An optical sensor looks along the track from each end of a driverless car. Your piece holds it under the end beam.

Work from the beam's outer face, its underside and the sensor's axis. The sensor has an M18 × 1 barrel with a 28 mm bezel. It points straight outward, 23 mm below the beam, its bezel seating in line with the beam's face. M6 threads in the underside lie 55 mm either side of the axis and 42 mm in from the face. Other brackets begin 105 mm to the side, and steel strips on the floor pass 132 mm below the beam.

Boots and loose cartons knock the sensor from below and ahead, so it wants shelter as far out as the cabinet's face, 80 mm ahead of the beam. 120 a year, indoors.

Fixing, sensor face and shelter lie in three planes, so one sheet bent twice into a Z does the whole job. It is 5 mm S235, laser cut, which stands up to a boot and needs no stiffening ribs.

The top flange runs 66 mm in under the beam and has two 6.6 mm holes for the M6 screws. The upright lies in the plane of the beam's face and has an 18.5 mm hole for the barrel, which a nut clamps from behind. The hole's edge comes within 9 mm of the top flange's underside, and bending would pull it out of round: it needs about 15 mm, twice the sheet plus the 5 mm bend radius. So the laser cuts only a 6 mm pilot here, which is opened out to 18.5 mm after bending.

The lower flange runs 80 mm outward, as far as the cabinet. Its top lies 49 mm below the sensor's axis, so it takes the knocks while the sensor still sees about 30° downward past its edge. At 156 mm wide it covers the bezel amply and stays 27 mm from the neighbouring brackets. Its underside is 77 mm below the beam, well above the floor strips.

The model, in CadQuery:

```python
"""Sensor bracket."""

import cadquery as cq

CLEAR = {4: 4.5, 5: 5.5, 6: 6.6, 8: 9, 10: 11, 12: 13.5, 14: 16, 16: 18}  # clearance holes
SENSOR_HOLE = 18.5
FRAME_Z = 175
NOSE_Y = 80
BRACKET_T = 5
SENSOR_W = 156
SENSOR_LOW = 98
SENSOR_Z = 152
SENSOR_SCREWS = [(x, 42) for x in (-55, 55)]


def make_sensor_bracket():
    t = BRACKET_T
    low = SENSOR_LOW - FRAME_Z
    near = cq.selectors.NearestToPointSelector
    return (
        cq.Workplane("YZ")
        .workplane(offset=-SENSOR_W / 2)
        .polyline([
            (66, 0), (0, 0), (0, low + t), (-NOSE_Y, low + t),
            (-NOSE_Y, low), (t, low), (t, -t), (66, -t),
        ])
        .close()
        .extrude(SENSOR_W)
        # outsides of the bends, then insides
        .edges(near((0, 0, 0)) + near((0, t, low)))
        .fillet(2 * t)
        .edges(near((0, t, -t)) + near((0, 0, low + t)))
        .fillet(t)
        .copyWorkplane(cq.Workplane("XY"))
        .pushPoints(SENSOR_SCREWS)
        .hole(CLEAR[6], t)
        .copyWorkplane(cq.Workplane("XZ"))
        .pushPoints([(0, SENSOR_Z - FRAME_Z)])
        .hole(SENSOR_HOLE, t)
    )


result = make_sensor_bracket()
```
